The front half of a robot's left upper arm cover, 20 a year, hides the drives while the arm swings sideways from −15 to 190 degrees about a shoulder drive that doesn't swing with it. From the shoulder's centre (x outward, y rearward, z up), that drive is 70 mm across along y and reaches y −70, held by a 6 mm plate at y 18 to 24 that comes from the torso's side, and its leads leave its inner side near y −50 and run back to the torso at x −44.5, outside this cover; a second 70 mm drive lies along z from −77 to −161, and the arm's link has M3 threads in its sides at x ±32, y −12 and 10, z −73.5. The rear half meets this one at y 21, an elbow cover turns below z −159, and on the inner side a lid with a flange of 33.5 by 85 mm is set in from inside about z −112, with 2.9 mm screws at y −14, z −97 and −127.

This shape has a curved skin, a barrel-shaped top and openings on several sides. Sintered PA12 makes it without tools, filled and painted, with a 2.5 mm wall.

The standing shoulder drive settles the top. The shell rounds over it at a 41 mm radius, so its inside lies about 38.5 mm from the axis, and even its nearest edge is about 2 mm clear of the drive. In front the shell is cut away on a slant, so the drive's end stays bare.

The holding plate has to pass while the arm swings. A slot from y 15.5 to 26.5 gives it 2.5 mm on each side, and it sweeps far enough for the whole range. The joint between the halves runs inside this slot, so they close round the plate from front and rear. But this half rings the shoulder drive, and can't pass the leads that tie the drive's front end to the torso. It has to go on before they are drawn into the torso with a draw wire, as bare contacts that get their plug's housing afterwards. Before it comes off, they must be unplugged, freed from that housing and pulled back out.

Two 10 mm posts on the outer side reach in to the link's threads, with the screw heads sunk. The inner side has a flat, thicker band for the lid and its recess. The shell ends at z −158, 1 mm above the elbow cover.

CAD program (CadQuery, mm):

```python
"""Left upper arm front."""

import math
from itertools import accumulate
import cadquery as cq

WALL = 2.5  # printed shells
SEAM = 0.4  # between two shells
BOSS_D = 10
FAR = 400  # reaches through any piece
CLEARANCE = 3.4
COUNTERBORE = 6.5
SHOULDER_ROLL = (-15, 190)
TWIST_FOOT_Z = (-77, -70)
UPPER_FRONT_X = 32
UPPER_FRONT_SCREWS = [(y, sum(TWIST_FOOT_Z) / 2) for y in (-12, 10)]
BARREL_R = 41
UPPER_ARM_END = -158
UPPER_ARM_SPLIT = 21
BAND_X = -46  # the flat on the inner side of the upper arm
INLAY_AT = (BAND_X + 4, 0, -112)
INLAY_SCREWS = [(-14, INLAY_AT[2] + z) for z in (-15, 15)]
INLAY_GAP = 0.25


def sin(angle):
    return math.sin(math.radians(angle))


def cos(angle):
    return math.cos(math.radians(angle))


def row(z, across, front, back, fullness):
    """One section of a skin. across: half width. fullness: 2 an ellipse, 4 nearly square."""
    return (z, -across, across, front, back, fullness)


UPPER_ARM_ROWS = (
    row(-170, 43, -46, 44, 2.8),
    row(-130, 43, -48, 45, 2.9),
    row(-85, 43, -52, 47, 3.2),
    row(-48, BARREL_R, -64, 56, 3.6),
    row(-20, BARREL_R, -65, 61, 4),
    *(row(BARREL_R * sin(a), BARREL_R * cos(a), -65, 62 - a / 12, 4) for a in (0, 20, 40, 60, 78)),
)


def evened(rows, count):
    """Rows at even steps, on curves that pass through the given ones and never overshoot them."""
    steps = [math.hypot(b[0] - a[0], max(abs(v - u) for u, v in zip(a[1:5], b[1:5]))) for a, b in zip(rows, rows[1:])]
    rates = [[(v - u) / h for u, v in zip(a, b)] for a, b, h in zip(rows, rows[1:], steps)]
    slopes = [
        rates[0],
        *([2 * p * q / (p + q) if p * q > 0 else 0 for p, q in zip(a, b)] for a, b in zip(rates, rates[1:])),
        rates[-1],
    ]
    starts, out = [0, *accumulate(steps)], []
    for i in range(count):
        s = i * starts[-1] / (count - 1)
        k = max(j for j in range(len(steps)) if starts[j] <= s)
        t, h = (s - starts[k]) / steps[k], steps[k]
        out.append([
            (1 + 2 * t) * (1 - t) ** 2 * a + t * (1 - t) ** 2 * h * p + t * t * (3 - 2 * t) * b + t * t * (t - 1) * h * q
            for a, b, p, q in zip(rows[k], rows[k + 1], slopes[k], slopes[k + 1])
        ])
    return out


def section(z, x0, x1, front, back, fullness, count=32):
    points = []
    for k in range(count):
        u, v = sin((k + 0.5) * 360 / count), cos((k + 0.5) * 360 / count)
        r = (abs(u) ** fullness + abs(v) ** fullness) ** (-1 / fullness)
        u, v = u * r, v * r
        points.append(cq.Vector((x0 + x1 + u * (x1 - x0)) / 2, (front + back + v * (back - front)) / 2, z))
    return points


def skin(rows, inset=0.0, count=18):
    """The closed, smooth solid through rows along z; with inset, the one that lies that far inside it."""
    rings = [section(*r) for r in evened(rows, count)]
    if inset:
        outer = rings

        def normal(i, k):
            around = outer[i][(k + 1) % len(outer[i])] - outer[i][k - 1]
            along = outer[min(i + 1, count - 1)][k] - outer[max(i - 1, 0)][k]
            return around.cross(along).normalized()

        rings = [[p + normal(i, k) * inset for k, p in enumerate(points)] for i, points in enumerate(outer)]
        for end, z in ((0, rows[0][0] + inset), (-1, rows[-1][0] - inset)):
            rings[end] = [cq.Vector(p.x, p.y, z) for p in rings[end]]
    wires = [
        cq.Wire.assembleEdges([cq.Edge.makeSpline(points, periodic=True, parameters=list(range(len(points) + 1)))])
        for points in rings
    ]
    return cq.Workplane(obj=cq.Solid.makeLoft(wires))


def clearance(x, points, grip, top):
    """Clearance holes along x from the joint face, counterbored up to top."""
    shanks = cq.Workplane("YZ", origin=(x, 0, 0)).pushPoints(points).circle(CLEARANCE / 2).extrude(top)
    heads = cq.Workplane("YZ", origin=(x + grip, 0, 0)).pushPoints(points).circle(COUNTERBORE / 2).extrude(top - grip)
    return shanks.union(heads)


# flat band for the lid
band = (
    cq.Workplane("XY")
    .box(10, 40, -56 - (UPPER_ARM_END - 8), centered=False)
    .translate((BAND_X, -22, UPPER_ARM_END - 8))
    .edges("|X").fillet(12)
    .faces("<X").edges().fillet(2.5)
)

# the shell's room, all but its bosses
bosses = (
    cq.Workplane("YZ", origin=(UPPER_FRONT_X, 0, 0))
    .pushPoints(UPPER_FRONT_SCREWS)
    .circle(BOSS_D / 2)
    .extrude(60)
)
room = skin(UPPER_ARM_ROWS, WALL, 22).cut(bosses)

below = cq.Workplane("XY", origin=(0, 0, UPPER_ARM_END)).rect(2 * FAR, 2 * FAR).extrude(-FAR)

# lays the roll drive bare
slant = (
    cq.Workplane("YZ")
    .polyline([(-72, -56), (-22, 26), (-22, 60), (-100, 60), (-100, -56)])
    .close()
    .extrude(FAR, both=True)
    .edges(cq.selectors.NearestToPointSelector((0, -22, 26)))
    .fillet(30)
)

# least room for the roll drive; the hollow and the slant already leave more
roll_drive = cq.Workplane("XZ").circle(36.5).extrude(FAR)

# the bracket's slot
slot_start, slot_end = 180 - SHOULDER_ROLL[0] + 32, 180 - SHOULDER_ROLL[1] - 45
slot = (
    cq.Workplane("XZ", origin=(0, 15.5, 0))
    .polyline([(0, 0), *((80 * cos(a), 80 * sin(a)) for a in (slot_end, 0, 70, 130, 180, slot_start))])
    .close()
    .extrude(-11)
)

inlay = (
    cq.Workplane("YZ", origin=INLAY_AT)
    .polyline([
        (14 + INLAY_GAP, 41 + INLAY_GAP),
        (4 - INLAY_GAP / 2, 41 + INLAY_GAP),
        (-7 - INLAY_GAP, 27 + INLAY_GAP / 2),
        (-7 - INLAY_GAP, -27 - INLAY_GAP / 2),
        (4 - INLAY_GAP / 2, -41 - INLAY_GAP),
        (14 + INLAY_GAP, -41 - INLAY_GAP),
    ])
    .close()
    .extrude(-10)
    .edges("|X and (not <Y)").fillet(4 + INLAY_GAP)
    .edges("|X and <Y").fillet(5 + INLAY_GAP)
)
inlay_flange = (
    cq.Workplane("YZ", origin=INLAY_AT)
    .center((15.5 - 18) / 2, 0)
    .rect(33.5 + 2 * INLAY_GAP, 85 + 2 * INLAY_GAP)
    .extrude(10)
    .edges("|X").fillet(6)
)

front = (
    cq.Workplane("XZ", origin=(0, UPPER_ARM_SPLIT - SEAM / 2, 0))
    .rect(2 * FAR, 2 * FAR)
    .extrude(FAR)
)

result = (
    skin(UPPER_ARM_ROWS, 0.0, 22)
    .union(band)
    .cut(room)
    .cut(below)
    .cut(slant)
    .cut(roll_drive)
    .cut(slot)
    .cut(clearance(UPPER_FRONT_X, UPPER_FRONT_SCREWS, 3, 40))
    .cut(inlay)
    .cut(inlay_flange)
    .cut(clearance(INLAY_AT[0], INLAY_SCREWS, -1.5, -10))
    .intersect(front)
)
```
